Behind an incubator's case sit its mains electronics, and this cover encloses them. x runs from the centreline as seen from the front, z from the case's underside, depth rearward from the case's rear face.

- Case opening: x ±277.8, from z 110 to the top at 868.8.
- M4 threads in the case: x ±308 at z 175 and 775; x 0 at z 93.
- The electronics' tray lies on the case's rear face, x ±293, from z 160 to 440; the cover must go over it.
- The removable top cover's flap laps the upper edge. Its M4 screws at x -200, 0 and 200, z 857, need threads, and the case has no member there.
- Electronics and wiring reach about 50 mm deep. Their heat must escape, yet no finger may get in.
- A probe tube, 44.5 mm across, at x 140, z 602, ends 71 mm deep; its plug has a 54 mm head. A 6.35 mm vent tube at x 170, z 702 ends 80 mm deep. Both come from a chamber at 180 °C, while the cover stays below 70 °C.
- The cover must be earthed.

Make 1,000 a year.

The cover is a shallow box on four outward lips, laser cut and folded from 1.21 mm DC01 and powder coated. It measures 592 x 740 mm. With its 22 mm lips it covers the case's opening up to the top cover's flap and reaches the threads. Inside it is 589.6 mm wide, which clears the tray by 1.8 mm a side.

**Depth.** At 70 mm it leaves nearly 19 mm behind the wiring, and the probe tube ends 1 mm proud of it, where its plug can seat.

**Hot tubes.** The holes are 50 and 12 mm, which leaves 2.8 mm of air round each tube, so no hot metal touches the cover. The plug's 54 mm head hides the larger gap.

**Upper edge.** Nothing stands behind it, so the lip itself carries three clinch nuts for the top cover's screws. The other five holes are plain 4.5 mm clearance.

**Cooling.** Two rows of 24 slots lie 620 mm apart in height: cool air enters below and warm air leaves above. Each slot is 4 x 45 mm, too narrow for a finger.

A 4 mm hole takes the earth stud.

CAD program (CadQuery, mm):

```python
"""Rear cover, drawn as seen from behind.

x runs opposite to the brief's x, y runs up from the brief's z 475, and z is the depth behind the case's rear face.
PORT and VENT keep the brief's x; their heights run from the chamber's axis, at the brief's z 482.
"""

import cadquery as cq

T = 1.21
M4 = 4.5
CLINCH = 5.4
BOX_W, BOX_H, BOX_D, BOX_LIP, BOX_Z = 592, 740, 70, 22, 475  # rear cover
BOX_SCREWS = [(x * (BOX_W / 2 + 12), z) for x in (-1, 1) for z in (-300, 300)] + [(x, BOX_H / 2 + 12) for x in (-200, 0, 200)] + [(0, -BOX_H / 2 - 12)]
BOX_EARTH = (220, 150)
AXIS = 482
PORT = (140, 120)
VENT = (170, 220)


def holes(places, d, z=0, depth=4):
    return cq.Workplane("XY", origin=(0, 0, z)).pushPoints(places).circle(d / 2).extrude(depth, both=True)


def bent(plane, a, depth, lip, t, span):
    """A bent strip: a hat section of half width a, with span centred along the plane's axis."""
    return (
        cq.Workplane(plane)
        .moveTo(0, depth)
        .lineTo(a - 2 * t, depth)
        .tangentArcPoint((a, depth - 2 * t), relative=False)
        .lineTo(a, 2 * t)
        .tangentArcPoint((a + t, t), relative=False)
        .lineTo(a + lip, t)
        .lineTo(a + lip, 0)
        .lineTo(a + t, 0)
        .tangentArcPoint((a - t, 2 * t), relative=False)
        .lineTo(a - t, depth - 2 * t)
        .tangentArcPoint((a - 2 * t, depth - t), relative=False)
        .lineTo(0, depth - t)
        .mirrorY()
        .extrude(span / 2, both=True)
    )


def hat(w, l, depth, lip, t):
    """A pan that lies on its four outward lips."""
    return bent("XZ", w / 2, depth, lip, t, l - 4 * t).union(bent("YZ", l / 2, depth, lip, t, w - 4 * t))


p = (
    hat(BOX_W, BOX_H, BOX_D, BOX_LIP, T)
    .cut(holes(BOX_SCREWS, M4))
    .cut(holes(BOX_SCREWS[4:7], CLINCH))
    .cut(holes([BOX_EARTH], 4, BOX_D))
)
for (x, z), d in ((PORT, 50), (VENT, 12)):
    p = p.cut(holes([(-x, AXIS + z - BOX_Z)], d, BOX_D))

vents = cq.Workplane("XY", origin=(0, 0, BOX_D)).rarray(20, 620, 24, 2).rect(4, 45).extrude(4, both=True)  # vents

result = p.cut(vents)
```
